- Backbone of one jaw of a tray gripper: it stands out from a beam and carries everything that presses on the trays.
- Datum: the beam's rear face; distances run outwards.
- The beam is a channel with two 3 mm walls, at 0 to 3 and 77 to 80 mm. The backbone passes through both and is welded in.
- Four welded ribs, 5 mm thick, centred at 177, 252, 322 and 397 mm.
- Two plastic blocks, 25 mm wide, close round it at 231 and 343 mm. Two 4 mm pins, 14 mm apart across the tube, hold each in place from the side away from the trays.
- Load, centred at 287 mm: 680 N sideways at each grip, and up to 320 N downwards when the arm accelerates.
- Near open food, wiped daily; weight counts against payload.
- 600 a year.

The load comes from two directions and the blocks must close round the piece, so a round tube suits it. I saw it from standard 50 × 2 mm stainless 304 tube, which needs no paint and welds to the ribs and beam.

The worst section is at the beam's outer wall, 207 mm from the load. 680 N gives 141 N m sideways and 320 N gives 66 N m downwards, together 156 N m. Over the tube's 3,480 mm³ that is 45 MPa, low enough to leave margin for the welds. It bends about 0.16 mm at the load's centre under the grip, of which 0.04 mm comes from the length between the beam's walls. Solid bar would weigh over six times as much.

The length is 410 mm: 5 mm behind the beam and 5.5 mm past the last rib, which leaves room for a weld at both ends.

Four 4 mm holes for the blocks' pins go through one wall. They are drilled after the beam and ribs are welded on, so distortion doesn't shift them.

Open ends would let dirt into a 46 mm bore 410 mm long, and no cloth reaches through that. So a 304 disc, 2 mm thick and 45.5 mm across, lies flush in each end and is welded in all round, after the pin holes are drilled, so that they let the hot air out. The two discs add about 50 g. The discs' welds are too far from the holes to shift them. The blocks' pins are coiled, and so hollow right into the bore: once they are in, food-grade silicone must close their outer ends.

The part in OpenSCAD (millimetres):

```openscad
// Jaw tube. It lies along z, with the beam's rear face at z = 103; x points away from the trays.

$fn = 96;

CARRIAGE_FACE = 97;
SHIELD_THICK = 6;
BEAM_BACK = CARRIAGE_FACE + SHIELD_THICK;
JAW_X = 390;
JAW_TUBE = [50, 2];
JAW_TUBE_SPAN = [BEAM_BACK - 5, JAW_X + 118];
END_DISC = 2;  // thick; cut 45.5 across, and drawn out to the bore with its weld
BLOCK_AT = 56;
// acetal creeps, so block and cap shut on each other, and pins hold them on the tube
BLOCKS_X = [JAW_X - BLOCK_AT, JAW_X + BLOCK_AT];
CAP_PIN = [4, 16];
CAP_PINS = [-7, 7];

// A tube along z, closed by a disc at each end.
module closed_tube(size, span, disc) {
    length = span[1] - span[0];
    translate([0, 0, span[0]])
        difference() {
            cylinder(d = size[0], h = length);
            translate([0, 0, disc])
                cylinder(d = size[0] - 2 * size[1], h = length - 2 * disc);
        }
}

// Holes drilled through the wall on the +x side.
module pin_holes(d, depth) {
    for (y = CAP_PINS, z = BLOCKS_X)
        translate([JAW_TUBE[0] / 2, y, z])
            rotate([0, -90, 0])
                cylinder(d = d, h = depth);
}

difference() {
    closed_tube(JAW_TUBE, JAW_TUBE_SPAN, END_DISC);
    pin_holes(CAP_PIN[0], 6);
}
```
